This part carries a driven track wheel on the side of a watertight robot hull, and its gearmotor too. Datum: the outer face of the side plate, outward positive.

- The plate is 6 mm thick, with a 67.5 mm hole. Behind it lies the hull wall with a 58 mm hole; no water may pass there.
- Four blind M5 threads behind the wall, on a 78 mm circle, in a ring bedded on sealant so that their holes let no water in.
- Gearmotor from inside, face at -5.7: pilot 32 × 2, four M4 on a 48 mm circle, turned 45 degrees from the M5s. Its shaft enters the wheel shaft with 0.05 mm of play and must find its own centre.
- Wheel shaft: two 15 × 32 × 9 bearings between 23 and 52, then a 20 × 35 × 7 seal.
- The wheel leaves a 70 mm opening from 22 outward; its hub starts at 63.
- Load: 450 N at 53; 18 N m of motor torque.
- 400 a year.

Bearings and seal must share one axis, so I turn the housing from 6061 bar and bore their seats in one chucking.

The boss is 40 mm across and ends at 62, a millimetre short of the hub. That leaves 2.5 mm of wall round the seal and still clears the heads of the M4 screws, which come in to 41. At its root, with a 27 mm bore, 450 N × 45 mm gives about 4 MPa. A groove at 52 takes a circlip that keeps the bearings in.

The flange is 87 × 8, just enough for M5 heads on the 78 circle. Behind it a 67.2 mm spigot centres in the plate, then steps down to 60. The step stops 2.3 mm short of the hull wall, so a 3 mm O-ring there is squeezed by 0.7. The M4 holes come out inside that ring, on the dry side, so each of their screws needs a bonded seal under its head, 7 mm across and 1 mm thick; it clears the boss as the head does.

The motor's pilot gets a 32.3 mm bore: the gearmotor centres on the wheel shaft first and is then screwed tight.

CAD program (build123d, mm):

```python
"""Drive housing. The O-ring sits on the step at the end of its spigot."""

import math
from build123d import *

RIGHT = (1, 0, 0)
FORE = (0, 1, 0)
UP = (0, 0, 1)
CLEAR = {3: 3.4, 4: 4.5, 5: 5.5, 6: 6.6}
LEAD_IN = 0.5
PLATE_T = 6
WHEEL_BEARING, SEAL = (15, 32, 9), (20, 35, 7)  # 6002; DIN 3760
BORE_CLIP_32 = (33.7, 1.3, 1.2)
DRIVE_D = 87
HOUSING_BOSS = 40
HOUSING_THROAT = 27
HOUSING_PCD = 78
HOUSING_L = 62
DRIVE_FLANGE = 8
SPIGOT_D = 67.5
SPIGOT_L = 5.7
O_RING = (60, 3)
O_RING_GAP = 2.3
BEARING_AT, SPACER_L = 23, 11
CLIP_AT = BEARING_AT + 2 * WHEEL_BEARING[2] + SPACER_L
PILOT_PLAY = 0.3
MOTOR_PILOT = (32, 2)
MOTOR_PCD = 48
BELOW = (Align.CENTER, Align.CENTER, Align.MAX)


def aim(point, way, across=None):
    """A place whose z axis points along way."""
    return Location(Plane(point, x_dir=across or (FORE if abs(Vector(way).X) > 0.9 else RIGHT), z_dir=way))


def polar(radius, degrees):
    return radius * math.cos(math.radians(degrees)), radius * math.sin(math.radians(degrees))


def ring_of(diameter, count, start=0):
    return [polar(diameter / 2, start + 360 * k / count) for k in range(count)]


def outline(points):
    """A face inside straight edges; a third number rounds that corner."""
    if sum(a[0] * b[1] - a[1] * b[0] for a, b in zip(points, points[1:] + points[:1])) < 0:
        points = points[::-1]
    corners = []
    for before, here, after in zip(points[-1:] + points[:-1], points, points[1:] + points[:1]):
        corner, radius = Vector(*here[:2]), sum(here[2:])
        back, on = ((Vector(*p[:2]) - corner).normalized() for p in (before, after))
        half = math.radians(back.get_angle(on)) / 2
        corners.append([corner + back * (radius / math.tan(half)), corner + (back + on).normalized() * (radius / math.sin(half) - radius),
                        corner + on * (radius / math.tan(half))] if radius else [corner])
    edges = [Edge.make_three_point_arc(*c) for c in corners if len(c) > 1]
    edges += [Edge.make_line(a[-1], b[0]) for a, b in zip(corners, corners[1:] + corners[:1]) if (a[-1] - b[0]).length > 1e-6]
    face = Face(Wire.combine(edges)[0])
    return face if face.normal_at().Z > 0 else -face


def turned(outside, bore=(), lead=LEAD_IN):
    """The half section of a turned piece, from rows of (diameter, from z, to z); ends and mouths get a lead-in."""
    def side(rows, way):
        points = [(d / 2, z) for d, *ends in rows for z in ends]
        (r0, z0), (r1, z1) = points[0], points[-1]
        return [(r0 - way * lead, z0), (r0, z0 + lead), *points[1:-1], (r1, z1 - lead), (r1 - way * lead, z1)]
    inside = side(bore, -1) if bore else [(0, outside[0][1]), (0, outside[-1][2])]
    return Plane.XZ * outline(side(outside, 1) + inside[::-1])


def holes(points, way, diameter, depth):
    """Holes that start at the points, on a face that looks along way."""
    with Locations(*[aim(p, way) for p in points]):
        Cylinder(diameter / 2, depth, align=BELOW, mode=Mode.SUBTRACT)


def housing_bore(start):
    groove, seal = CLIP_AT + BORE_CLIP_32[1], HOUSING_L - SEAL[2]
    return [(HOUSING_THROAT, start, BEARING_AT), (WHEEL_BEARING[1], BEARING_AT, CLIP_AT), (BORE_CLIP_32[0], CLIP_AT, groove), (WHEEL_BEARING[1], groove, seal), (SEAL[1], seal, HOUSING_L)]


pilot = MOTOR_PILOT[1] + LEAD_IN - SPIGOT_L
with BuildPart() as housing:
    revolve(turned([(O_RING[0], -SPIGOT_L, O_RING_GAP - PLATE_T), (SPIGOT_D - 0.3, O_RING_GAP - PLATE_T, 0), (DRIVE_D, 0, DRIVE_FLANGE), (HOUSING_BOSS, DRIVE_FLANGE, HOUSING_L)],
                   [(MOTOR_PILOT[0] + PILOT_PLAY, -SPIGOT_L, pilot)] + housing_bore(pilot)), Axis.Z)
    holes([(x, y, DRIVE_FLANGE) for x, y in ring_of(HOUSING_PCD, 4, 45)], UP, CLEAR[5], DRIVE_FLANGE)
    holes([(x, y, DRIVE_FLANGE) for x, y in ring_of(MOTOR_PCD, 4)], UP, CLEAR[4], DRIVE_FLANGE + SPIGOT_L)

result = housing.part
```
